This part joins a drone's landing leg to the middle of its skid. The leg is a 30 mm h9 tube and the skid a 25 mm h9 tube; their axes cross at right angles, and that crossing is the datum. The leg's end stops 14 mm up. Each tube has 3.1 mm holes: two in the leg, 33 mm up, facing across the skid, and one in the skid at the datum, facing the same way. The ground is 16.8 mm from the skid's axis and must not be touched. Landing puts up to 157 N across the leg. Either tube must be replaceable with hand keys, in wet and dirt. 400 a year.

Two separate clamps would need two slits and more length. I bore both seats in one 6061-T6 piece and saw a single 1.5 mm slit from the top down into the skid's bore, so the metal under the skid acts as the hinge. Four M3 screws close both seats together.

They must not fight each other. The skid's bore is 25.05 mm and the leg's 30.15 mm, so the halves close on the skid before the leg stops them. The leg's mouth is touched first, but it only becomes the fulcrum on which the lower two screws draw the halves in. A skid at the bottom of h9 needs 0.102 mm. The half ring under it, 1.725 mm thick and 50 mm long, resists that with 0.102 × 69,000 × 21.4 / (0.298 × 13.4³) = 210 N, acting 8.5 mm below the skid's axis. The lower screws, 30 mm below the mouth, need 210 × 56.5 / 30 = 400 N together, and at 0.6 N m each gives about 1000 N.

The skid seat is 50 mm long and 28.5 mm outside. That leaves walls of 1.7 mm and 2.5 mm to the ground. The leg sits 34 mm deep. Three M3 pegs in the tubes' holes set the skid true and keep both tubes in if a clamp loosens. The piece is milled and anodised.

The part in CadQuery (millimetres):

```python
"""Skid tee."""

import cadquery as cq

TUBE_D = 30  # arms and legs
SKID_D = 25
M3 = 3
M3_CLEAR = 3.4
SLEEVE_D = 34
LEAD_IN = 0.5
SLIT = 1.5
EAR_W, EAR_L, EAR_R = 12, 8, 2.5
PINCH_AT = 20.7  # tube axis to pinch screw
SMALL_MILL_R = 2.5
PEG_SPOT_D = 6
PEG_SPOT_DEPTH = 0.3
TEE_TOP = 48
TEE_SEAT_END, TEE_WAY_D = 14, 20
TEE_SEAT_D = TUBE_D + 0.15  # wider than the skid's seat, so that the halves close on the skid before the leg stops them
TEE_SKID_D, TEE_SKID_SEAT_D, TEE_L = 28.5, SKID_D + 0.05, 50  # for 25 mm tube, h9
TEE_TAPER, TEE_TAPER_R = [(SLEEVE_D / 2, 11), (10, -4)], 12
TEE_BLEND_R = 2.5
TEE_SCREW_Z, TEE_PEG_Z = (18, 44), 33
SLEEVE_R = SLEEVE_D / 2
SIDES = (1, -1)


def seat(mouth, depth, d, lead_in=LEAD_IN):
    """A bore with its lead-in; the mouth's normal points into it."""
    cone = cq.Solid.makeCone(d / 2 + lead_in, d / 2, lead_in, mouth.origin, mouth.zDir)
    return cq.Workplane(mouth).circle(d / 2).extrude(depth).union(cq.Workplane(obj=cone))


def peg_hole(spot):
    """A spot face, and M3 through the sleeve under it."""
    thread = cq.Workplane(spot).circle(M3 / 2).extrude(M3, both=True)
    return cq.Workplane(spot).circle(PEG_SPOT_D / 2).extrude(M3).union(thread)


PEG_R = SLEEVE_R - PEG_SPOT_DEPTH
SKID_PEG = cq.Plane((PEG_SPOT_DEPTH - TEE_SKID_D / 2, 0, 0), normal=(-1, 0, 0))  # on the tee's inner side
TEE_PEGS = [*[cq.Plane((s * PEG_R, 0, TEE_PEG_Z), normal=(s, 0, 0)) for s in SIDES], SKID_PEG]


def tee_web(low):
    """The web with the four pinch ears, seen across the skid."""
    (lower, upper), out = TEE_SCREW_Z, TEE_L / 2
    half = [(out, low), (out, lower + EAR_L / 2), (SLEEVE_R, lower + EAR_L / 2), (SLEEVE_R, upper - EAR_L / 2),
            (out, upper - EAR_L / 2), (out, TEE_TOP)]
    return (
        cq.Workplane("YZ")
        .polyline([*half, *[(-y, z) for y, z in reversed(half)]])
        .close()
        .extrude(EAR_W / 2, both=True)
        .edges("|X and (not (>Y or <Y))")
        .fillet(SMALL_MILL_R)
        .edges("|X and (>Y or <Y) and (not <Z)")
        .fillet(EAR_R)
    )


def tee_blank():
    """The tee's outside."""
    knee, foot = TEE_TAPER
    profile = (
        cq.Sketch()
        .polygon([(0, TEE_TOP), (SLEEVE_R, TEE_TOP), knee, foot, (0, foot[1]), (0, TEE_TOP)])
        .vertices(">X and (not >Y)")
        .fillet(TEE_TAPER_R)
        .reset()
    )
    skid = cq.Workplane(cq.Plane((0, 0, 0), (0, 0, -1), (0, -1, 0))).cylinder(TEE_L, TEE_SKID_D / 2)
    return (
        cq.Workplane("YZ")
        .placeSketch(profile)
        .revolve(360, (0, 0, 0), (0, 1, 0))
        .union(skid)
        .edges("%BSPLINE")
        .fillet(TEE_BLEND_R)
        .union(tee_web(0))
    )


TEE_SCREWS = [(s * PINCH_AT, z) for s in SIDES for z in TEE_SCREW_Z]

tee = tee_blank()
tee = tee.cut(seat(cq.Plane((0, 0, TEE_TOP), normal=(0, 0, -1)), TEE_TOP - TEE_SEAT_END, TEE_SEAT_D))
tee = tee.cut(cq.Workplane("XY").circle(TEE_WAY_D / 2).extrude(TEE_TOP))
for s in SIDES:
    tee = tee.cut(seat(cq.Plane((0, s * TEE_L / 2, 0), normal=(0, -s, 0)), TEE_L / 2, TEE_SKID_SEAT_D))
tee = tee.cut(cq.Workplane("XY").box(SLIT, 2 * TEE_L, 2 * TEE_TOP, centered=(True, True, False)))

# each ear has its clearance on +x and its thread on -x
tee = tee.cut(cq.Workplane("YZ").pushPoints(TEE_SCREWS).circle(M3 / 2).extrude(EAR_W / 2, both=True))
tee = tee.cut(cq.Workplane("YZ").pushPoints(TEE_SCREWS).circle(M3_CLEAR / 2).extrude(EAR_W / 2))
for spot in TEE_PEGS:
    tee = tee.cut(peg_hole(spot))

result = tee
```
